- Seat for the cover's seal on top of a screed's sealed control box.
- Datum: the middle of the box's opening.
- Box walls: aluminium, 2 mm thick, 476 mm apart inside across the machine and 516 mm along it. The rim sits on their upper edges.
- Seal: foam tape on the cover, 10 mm wide and 3 mm thick, laid round the opening's edge. It must be pressed to 2 mm, no further.
- Cover: twelve M5 screws, at 258 mm across with 93 and 279 mm along, and at 86 mm across with 279 mm along, on all sides of the middle. They must not let water in.
- Room: 300 mm across and 295 mm along from the middle.
- Hosed daily; engine vibration.
- 200 a year.

A leak at this joint would wet the electronics, so the rim is one closed frame. Four strips would cost less sheet, but would put a joint under the seal at every corner. It is laser-cut from 2 mm 5052, which welds to the aluminium walls.

The opening matches the inside of the walls, 476 by 516 mm, so the rim covers their edges. The frame is 30 mm wide all round, 536 by 576 mm outside. The seal uses the inner 10 mm, and the screws stand outside it, where a wet thread does no harm.

Twelve 7.1 mm holes take pressed-in M5 stand-offs, 4 mm long. They rise 2 mm above the rim's face, so the cover lands on them when the foam has lost a third of its height. However hard the screws are tightened, the seal is not crushed.

CAD program (FreeCAD, mm):

```python
"""Box rim. The seal's seat; the cover's screws lie outside the seal."""

import FreeCAD as App
import Part
from FreeCAD import Vector

STAND_OFF_D = {3: 4.2, 4: 7.1, 5: 7.1}  # self-clinching stand-offs
BOX_X = 240
BOX_Y = (20, 540)
BOX_T = 2
BOX_MID = sum(BOX_Y) / 2
BOX_RIM = 28
COVER_PITCH = (172, 186)
COVER_SCREWS = [(i * COVER_PITCH[0] / 2, BOX_MID + j * COVER_PITCH[1] / 2) for i in (-3, -1, 1, 3) for j in (-3, -1, 1, 3) if 3 in (abs(i), abs(j))]
BOX_INSIDE = (2 * (BOX_X - BOX_T), BOX_Y[1] - BOX_Y[0] - 2 * BOX_T)


def plate(x, y):
    return Part.makeBox(x, y, BOX_T, Vector(-x / 2, -y / 2, 0))


rim = plate(2 * (BOX_X + BOX_RIM), BOX_Y[1] - BOX_Y[0] + 2 * BOX_RIM)
rim = rim.makeFillet(8, [e for e in rim.Edges if e.BoundBox.ZLength > BOX_T / 2])
holes = [Part.makeCylinder(STAND_OFF_D[5] / 2, BOX_T, Vector(x, y - BOX_MID, 0)) for x, y in COVER_SCREWS]
rim = rim.cut([plate(*BOX_INSIDE)] + holes)

result = rim
Part.show(result)
```
